Two of these lie across the sheet floor of a benchtop vacuum oven, one near the front and one near the back, and take the weight of the hot chamber out to the feet. Measured from the rail's mid-length, the feet stand under its centre line at 267.5 mm either way, each with a nut and stud end that rise 8.8 mm above the floor and are 11 mm wide; the chamber's two supports sit 15 mm above the floor and are bolted down from above with M6 at -81.5 and +248.5, and a partition is held by a 4.2 mm tapping screw at -164.5. With a loaded shelf drawn out, allow 200 N down at each M6 bolt; the floor is flat over a length of 630 mm, the place is dry and only warm, and 1,200 are needed a year.

The weight arrives well inside the feet, so the rail works as a beam 535 mm long. The worse bolt is 186 mm from its foot, and the moment there is (200 × 349 + 200 × 19) / 535 × 186 = 25.6 N m.

A hat section in 1.5 mm DC01, laser cut and folded, suits that. It is 28 mm wide and 15 high, with brims that make it 56 mm across for spot welding to the floor. At the bolt hole its section modulus, with the folds' radii taken off, is about 400 mm³, which gives some 64 MPa without counting the floor's help.

The hollow is 25 mm wide and 13.5 high, so it passes over the feet's nuts and studs. At 625 mm long the rail covers both feet and still clears the floor's folds.

Once welded down, the hat is closed from below. The M6 bolts therefore get clinched nuts, in 8.7 mm holes, and the partition's screw cuts its own thread in a 3.3 mm hole.

The model, in build123d:

```python
"""Base rail. Hat section that carries the chamber's weight out to the feet."""

from build123d import *

SHEET = 1.2
CAB_W = 635
PILOT = 3.3
CLINCH = {4: (5.4, 7.9, 2), 5: (6.4, 8.7, 2), 6: (8.7, 11, 4)}  # thread: hole, body, height
RAIL_L = 625
RAIL_W = 28
RAIL_H = 15
RAIL_BRIM = 14
RAIL_T = 1.5
PARTITION_Y = 168
PARTITION_SCREW_Y = PARTITION_Y - 15
AXIS_Y = 401
SUPPORT_BOLT_Y = 165
Z = Vector(0, 0, 1)


def at_y(y):
    """The plane across y; its sketch axes are x and z."""
    return Plane.XZ.offset(-y)


def at_z(z):
    return Plane.XY.offset(z)


def folded(plane, line, t=SHEET, r=None):
    """Section of a sheet with square folds of inside radius r: one face follows the line, the metal lies to its left."""
    r, face = r or t, [Vector(p) for p in line]
    lefts = [Z.cross(b - a).normalized() for a, b in zip(face, face[1:])]
    back = [face[0] + lefts[0] * t, *(p + (a + b) * t for p, a, b in zip(face[1:], lefts, lefts[1:])), face[-1] + lefts[-1] * t]
    with BuildSketch(plane) as section:
        Polygon(*face, *reversed(back), align=None)
        for k, (a, b) in enumerate(zip(lefts, lefts[1:]), 1):
            outside, inside = (face[k], back[k]) if a.cross(b).Z > 0 else (back[k], face[k])
            fillet(section.vertices().sort_by_distance(inside)[0], r)
            fillet(section.vertices().sort_by_distance(outside)[0], r + t)
    return section.sketch


def holes(plane, places, d, depth=4):
    """Holes square to a plane in the piece being built, that deep to each side."""
    with Locations(plane), Locations(*places):
        Hole(d / 2, depth)


half, brim = RAIL_W / 2 - RAIL_T, RAIL_W / 2 + RAIL_BRIM
under = RAIL_H - RAIL_T
with BuildPart() as part:
    extrude(folded(at_y(0), [(-brim, 0), (-half, 0), (-half, under), (half, under), (half, 0), (brim, 0)], RAIL_T), RAIL_L / 2, both=True)
    holes(at_z(RAIL_H), [(0, AXIS_Y - CAB_W / 2 + s * SUPPORT_BOLT_Y) for s in (-1, 1)], CLINCH[6][0])
    holes(at_z(RAIL_H), [(0, PARTITION_SCREW_Y - CAB_W / 2)], PILOT)

result = part.part
```
